- Hull-side wall of a rover's front wheel arch, a box 56 mm wide inside. One a year.
- Datum: centre line; heights above ground.
- Pivot boss: 32 mm spigot at (0, 427).
- Drive blocks, each side: M3 at x = 595 to 647 in steps of 13, heights 235 and 265; 4 mm dowels at (608, 228) and (647, 228), spacing ±0.07.
- Slide pads: M6 at (±176.1, 389.6). Roll stop: M6 at (0, 306) and (0, 356).
- Driver hoods: 2.9 mm tapping screws at x = ±406 and ±456, height 480.
- Cable grommets: 20 mm holes at (±42, 420).
- Folded channels are bonded and riveted inside, some with 27 x 2 mm tabs. Rivets are 3.2 mm; the channels are drilled through this plate's holes.
- Tapped spacers across the box: M4 at (±492, 383), M6 at (±209, 371).
- Turning spokes leave a radius of 150 about the axle (height 250) at x = 600, and 85 at 642.
- Loads: 714 N up or down at each drive; 1.2 kN on a pad.
- The shop's mill travels 640 mm.

The plate must reach from drive to drive, 1,312 mm, as one flat sheet. I laser it from 3 mm 6061-T6. It is 171 mm deep at the middle, where pivot, pads and stop act, and its legs slope down inside the spokes. Two ears rise to 494 for the hoods.

Laser holes are good enough for screws but would not align a drive. The dowel features are therefore cut on a router in one set-up, as the plate is too long for the mill. The outboard dowel gets a 4 mm reamed hole. The inboard one gets a slot, 5 x 4.05 mm, pointing at it. The slot gives 0.5 mm each way against the ±0.07 scatter and still stops the drive from turning.

Pads and the upper stop screw use 8.75 mm holes for clinch nuts, because nobody can reach inside the closed box. Slots and edge notches receive the channels' tabs.

The part in FreeCAD (millimetres):

```python
"""Front inner plate."""

import math
import FreeCAD as App
import Part
from FreeCAD import Vector

WHEEL_D = 500  # over the grousers
TRACK = 1300
AXLE_Z = WHEEL_D / 2
DECK_Z = 465
PIVOT_Z = 427
PLATE = 3  # arches, rings, bulkheads and frame plates
SKIN = 2  # hull, deck and channels
CLEAR = {3: 3.4, 4: 4.5, 5: 5.5, 6: 6.6}  # clearance holes by thread
CLINCH = {4: (5.4, 7.9, 2), 5: (6.4, 8.7, 2), 6: (8.75, 11.05, 4)}  # self-clinching nuts by thread: hole, body, height
RIVET_HOLE = 3.3
MOUNT_W, MOUNT_BACK, MOUNT_FRONT = 56, -64, 6
FOOT_ROWS, FOOT_COLUMNS = (-15, 15), [-55 + 13 * i for i in range(5)]
DOWEL_D = 4
DOWEL_Y = -22
DOWEL_SLOT = (DOWEL_D + 1, DOWEL_D + 0.05)  # in the inner plate: the outboard dowel locates the mount in a reamed hole, the inboard one clocks it in this slot
KEEL_X, KEEL_Z = 147, 294
FOOT_IN, FOOT_OUT = TRACK / 2 + MOUNT_BACK, TRACK / 2 + MOUNT_FRONT
SHOULDER_X, DRIVER_X, EAR_W, EAR_Z = 505, 431, 90, 494
ARCH_OUTLINE = [  # the right half: x, height, radius
    (KEEL_X, KEEL_Z, 3), (300, 434, 200), (538, 354, 70), (FOOT_IN, 281, 10), (FOOT_IN, AXLE_Z - MOUNT_W / 2, 2),
    (FOOT_OUT, AXLE_Z - MOUNT_W / 2, 2), (FOOT_OUT, AXLE_Z + MOUNT_W / 2, 2), (642, AXLE_Z + MOUNT_W / 2, 5), (560, 408, 80), (SHOULDER_X, DECK_Z, 5),
    (DRIVER_X + EAR_W / 2, DECK_Z, 2), (DRIVER_X + EAR_W / 2, EAR_Z, 3), (DRIVER_X - EAR_W / 2, EAR_Z, 3), (DRIVER_X - EAR_W / 2, DECK_Z, 2),
]
EAR_SLOT = (DRIVER_X, 471, 16, 4)
CHANNEL_RIVET = 12
TOP_RIVETS, KEEL_RIVETS = (32, 98, 146, 260, 375, 495), (60, 138)
TOP_TABS, NECK_TAB, CHANNEL_TAB_L, TAB_PLAY = (200, 291), 398, 27, 0.2  # tabs of the channels' webs, which lie in the plates
TOP_SLOTS, TOP_SLOT_Z, TOP_SLOT = (97, 388, 485), 461, (22, 2.4)  # these and one in the middle complete the row of seams; the epoxy keys into them
NECK_Z = 424
HAUNCH_SLOPE = 42.5
HAUNCH_RIVET = 55
NECK_RIVETS, LEG_RIVETS = [(318, 413), (425, 406)], [(533, 410), (614, 290)]
SPACER_AT = (492, 383)
STOP_R = PIVOT_Z - KEEL_Z - CHANNEL_RIVET
HAUNCH_X, HAUNCH_Z = 209, 371  # the large screw through each haunch
CABLE_PORT = (42, 420)
ARCH_GROMMET = (20, 15, PLATE)
BOSS_SPIGOTS = (32, 22)
POST_PITCH = 50
PAD_R = 180
PAD_DROP = 12
HOOD_SCREW_X = 25
HOOD_SCREW_Z = 15
SIDES = (-1, 1)


def sin(degrees):
    return math.sin(math.radians(degrees))


def cos(degrees):
    return math.cos(math.radians(degrees))


def both(points):
    """Points on the right, and their mirror images on the left."""
    return [(side * x, y) for side in SIDES for x, y in points]


DOWEL_COLUMNS = FOOT_COLUMNS[1::3]
STOP_AT = (0, PIVOT_Z - STOP_R)
STOP_SECOND = (0, PIVOT_Z - STOP_R + POST_PITCH)
HAUNCH_TIES = both([(HAUNCH_X, HAUNCH_Z)])
PAD_HOLES = both([(PAD_R * cos(PAD_DROP), PIVOT_Z - PAD_R * sin(PAD_DROP))])
TOP_ROW, KEEL_ROW = both([(x, DECK_Z - CHANNEL_RIVET) for x in TOP_RIVETS]), both([(x, KEEL_Z + CHANNEL_RIVET) for x in KEEL_RIVETS])
ARCH_RIVETS = TOP_ROW + KEEL_ROW + both(NECK_RIVETS + LEG_RIVETS)
HAUNCH_ROW = [(HAUNCH_X + side * HAUNCH_RIVET * cos(HAUNCH_SLOPE), HAUNCH_Z + side * HAUNCH_RIVET * sin(HAUNCH_SLOPE)) for side in SIDES]  # in the inner plate only
EAR_HOLES = both([(DRIVER_X + side * HOOD_SCREW_X, DECK_Z + HOOD_SCREW_Z) for side in SIDES])
DOWEL_SLOTS, DOWEL_HOLES = [both([(TRACK / 2 + z, AXLE_Z + DOWEL_Y)]) for z in DOWEL_COLUMNS]
INNER_HOLES = [(both([CABLE_PORT]), ARCH_GROMMET[0]), (both(HAUNCH_ROW), RIVET_HOLE), (DOWEL_HOLES, DOWEL_D)]


def arch_outline():
    corners = ARCH_OUTLINE + [(-x, y, r) for x, y, r in reversed(ARCH_OUTLINE)]
    points = [Vector(x, y, 0) for x, y, _ in corners]
    arcs = []
    for i, (x, y, r) in enumerate(corners):
        corner = points[i]
        back = (points[i - 1] - corner).normalize()
        ahead = (points[(i + 1) % len(points)] - corner).normalize()
        half = back.getAngle(ahead) / 2
        setback = r / math.tan(half)
        middle = corner + (back + ahead).normalize() * (r / math.sin(half) - r)
        arcs.append((corner + back * setback, middle, corner + ahead * setback))
    edges = []
    for i, (start, middle, end) in enumerate(arcs):
        edges.append(Part.Arc(start, middle, end).toShape())
        edges.append(Part.LineSegment(end, arcs[(i + 1) % len(arcs)][0]).toShape())
    return Part.Face(Part.Wire(edges))


def slot(point, length, width):
    """A slot along x, by its overall length."""
    x, y = point
    r = width / 2
    a = length / 2 - r
    wire = Part.Wire([
        Part.LineSegment(Vector(x - a, y - r, 0), Vector(x + a, y - r, 0)).toShape(),
        Part.Arc(Vector(x + a, y - r, 0), Vector(x + a + r, y, 0), Vector(x + a, y + r, 0)).toShape(),
        Part.LineSegment(Vector(x + a, y + r, 0), Vector(x - a, y + r, 0)).toShape(),
        Part.Arc(Vector(x - a, y + r, 0), Vector(x - a - r, y, 0), Vector(x - a, y - r, 0)).toShape(),
    ])
    return Part.Face(wire).extrude(Vector(0, 0, PLATE))


def rectangle(point, length, width):
    """A rectangular opening, centred on the point."""
    x, y = point
    return Part.makeBox(length, width, PLATE, Vector(x - length / 2, y - width / 2, 0))


holes = [*INNER_HOLES, ([(0, PIVOT_Z)], BOSS_SPIGOTS[0] + TAB_PLAY), ([STOP_SECOND, *PAD_HOLES], CLINCH[6][0])]
dowel_slots = DOWEL_SLOTS

shared = [
    (ARCH_RIVETS, RIVET_HOLE),
    (both([SPACER_AT]), CLEAR[4]),
    (both([(TRACK / 2 + z, AXLE_Z + y) for y in FOOT_ROWS for z in FOOT_COLUMNS]) + EAR_HOLES, CLEAR[3]),
    ([STOP_AT, *HAUNCH_TIES], CLEAR[6]),
]
outline = arch_outline()
plate = outline.extrude(Vector(0, 0, PLATE))

cutters = [slot(point, *EAR_SLOT[2:]) for point in both([EAR_SLOT[:2]])]
for point in both([(x, DECK_Z) for x in TOP_TABS]):
    cutters.append(rectangle(point, CHANNEL_TAB_L + 2 * TAB_PLAY, 2 * (SKIN + TAB_PLAY)))
for point in [(0, TOP_SLOT_Z), *both([(x, TOP_SLOT_Z) for x in TOP_SLOTS])]:
    cutters.append(slot(point, *TOP_SLOT))
for point in both([(NECK_TAB, NECK_Z - SKIN / 2)]):
    cutters.append(rectangle(point, CHANNEL_TAB_L + 2 * TAB_PLAY, SKIN + 2 * TAB_PLAY))
for points, d in shared + holes:
    for x, y in points:
        cutters.append(Part.makeCylinder(d / 2, PLATE, Vector(x, y, 0)))
for point in dowel_slots:
    cutters.append(slot(point, *DOWEL_SLOT))

result = plate.cut(cutters)
Part.show(result)
```
